A 250 ml conical flask stands on this part inside its spring holder on a shaker's platform, touching it on a ring 50 to 57 mm across. Underneath lies the holder's foot, a 60 mm disc of 0.5 mm spring strip with an 8 mm hole, whose four arms begin to turn up 41 mm from the centre and must stay free to flex there; one M5 countersunk screw, head 11.2 mm across and 3.1 mm deep, goes through both into a platform thread that starts in a 14 mm dimple with a 140° cone, and it must not touch the glass. A full flask weighs 0.36 kg and pulls sideways with 0.36 × 16.7 = 6 N at 400 rpm; spills, 70% ethanol and the autoclave must do no harm, and with two holders in each of 400 shakers, 800 are needed a year.

The flask needs a flat seat, and 0.5 mm strip is too thin to sink a screw head in. A separate disc of stainless steel 304 does both jobs. It is laser-cut, drilled and countersunk, and being uncoated it can be wiped with ethanol or autoclaved.

At 68 mm across, it carries the flask's 57 mm ring with 5.5 mm to spare all round. It still ends 7 mm before the strip's arms turn up, so they can flex.

The disc is 2 mm thick. Its 90° countersink, 11.2 mm wide at the top, takes the head flush under the glass and runs into an 8.4 mm hole. Disc and strip are 2.5 mm together, so the last 0.6 mm of the head's 3.1 mm goes into the platform's dimple. The head therefore seats on the disc, which presses the strip flat over a wide area instead of at the edge of its hole.

The part in OpenSCAD (millimetres):

```openscad
// Clamp plate.

$fn = 96;

eps = 0.01;

M5_SUNK = 11.2;
// the flask stands on this plate, in which the screw lies flush
CLAMP_PLATE = [68, 2];  // diameter, thickness
CLAMP_HOLE = 8.4;

// Hole down from z = 0, with a 90 degree countersink
module countersunk_hole(d, sunk, depth) {
    translate([0, 0, -depth - eps])
        cylinder(d = d, h = depth + 2 * eps);
    translate([0, 0, -sunk / 2])
        cylinder(r1 = 0, r2 = sunk / 2 + eps, h = sunk / 2 + eps);
}

difference() {
    cylinder(d = CLAMP_PLATE[0], h = CLAMP_PLATE[1], $fn = 192);
    translate([0, 0, CLAMP_PLATE[1]])
        countersunk_hole(CLAMP_HOLE, M5_SUNK, CLAMP_PLATE[1]);
}
```
